Please design the column of a robot's pedestal. It joins two mild steel plates, and everything the arm does to the floor passes through it.

Taking the concrete as zero, on the robot's vertical axis:
- The floor plate is 640 mm square, and its top is at 15 mm.
- The top plate is 560 mm square, with its underside at 425 mm. Its upper face is milled after the pedestal is joined.
- Both plates have a 240 mm central hole, which the column must surround.
- M20 threads pass through the top plate on a 541 mm circle; keep the column inside them.
- Four ribs will brace the column's foot on the diagonals, up to 255 mm. Don't count on their stiffness.

Worst load: a 15 kN m tilting moment, and 4.9 kN m of torque about the axis. Under the tilting moment the column may lean by 0.09 mrad at most, because the tool is 2 m away. It stands indoors in wood dust. Twenty a year.

Stiffness decides this part. A round tube is equally stiff whichever way the arm points, and needs no long seams, as a box of four plates would. I saw it from S235 pipe, which welds readily to both plates; a casting would need a pattern for 20 pieces a year.

The length is 425 - 15 = 410 mm. I take 356 mm pipe, which surrounds the 240 mm holes and stays well inside the threads. With a 25 mm wall its second moment of area is 3.58 x 10⁸ mm⁴, so it leans by 15 x 10⁶ x 410 / (210,000 x 3.58 x 10⁸) = 0.082 mrad. A 20 mm wall would give 0.098 and miss the limit. Bending stress is only 7.5 MPa.

The ends are sawn square and left plain. The top plate is milled after welding, so small errors of the saw and the weld's pull don't reach the robot. The column is coated together with the finished pedestal.

The part in build123d (millimetres):

```python
"""Pedestal tube. z = 0 is its lower end, on the floor plate, 15 mm above the concrete."""

import math
from functools import cache
from build123d import *

def sin(degrees):
    return math.sin(math.radians(degrees))


def cos(degrees):
    return math.cos(math.radians(degrees))


def outline(corners):
    """A face in XY through corners (u, v) or (u, v, radius)."""
    points, bends = [Vector(c[0], c[1]) for c in corners], []
    for k, corner in enumerate(corners):
        here, radius = points[k], corner[2] if len(corner) > 2 else 0
        if not radius:
            bends.append((here,))
            continue
        back, on = (points[k - 1] - here).normalized(), (points[(k + 1) % len(points)] - here).normalized()
        half = back.get_angle(on) / 2
        leg = radius * cos(half) / sin(half)
        bends.append((here + back * leg, here + (back + on).normalized() * (radius / sin(half) - radius), here + on * leg))
    edges = []
    for bend, following in zip(bends, bends[1:] + bends[:1]):
        if len(bend) == 3:
            edges.append(Edge.make_three_point_arc(*bend))
        if (following[0] - bend[-1]).length > 1e-6:
            edges.append(Edge.make_line(bend[-1], following[0]))
    return Face(Wire(edges))


def box_corners(u0, u1, v0, v1, radius=0):
    return [(u0, v0, radius), (u1, v0, radius), (u1, v1, radius), (u0, v1, radius)]


def turn(profile, plane=Plane.XY, mode=Mode.ADD):
    """Revolves a profile of (radius, height) about the plane's normal."""
    section = Plane(plane.origin, x_dir=plane.x_dir, z_dir=-plane.y_dir) * outline(profile)
    return revolve(section, Axis(plane.origin, plane.z_dir), mode=mode)


def machine(cuts):
    for cut in cuts:
        add(list(cut.solids()), mode=Mode.SUBTRACT)


PEDESTAL_HEIGHT = 463
FOOTING = 15
PEDESTAL_FLOOR = (640, FOOTING)
PEDESTAL_TOP = (560, 38)
PEDESTAL_TUBE = (356, 25)


def turned(profile, cuts=()):
    with BuildPart() as piece:
        turn(profile)
        machine(cuts)
    return piece.part


@cache
def make_ring(bore, outside, width):
    return turned(box_corners(bore / 2, outside / 2, 0, width))


d, wall = PEDESTAL_TUBE

result = make_ring(d - 2 * wall, d, PEDESTAL_HEIGHT - PEDESTAL_FLOOR[1] - PEDESTAL_TOP[1])
```
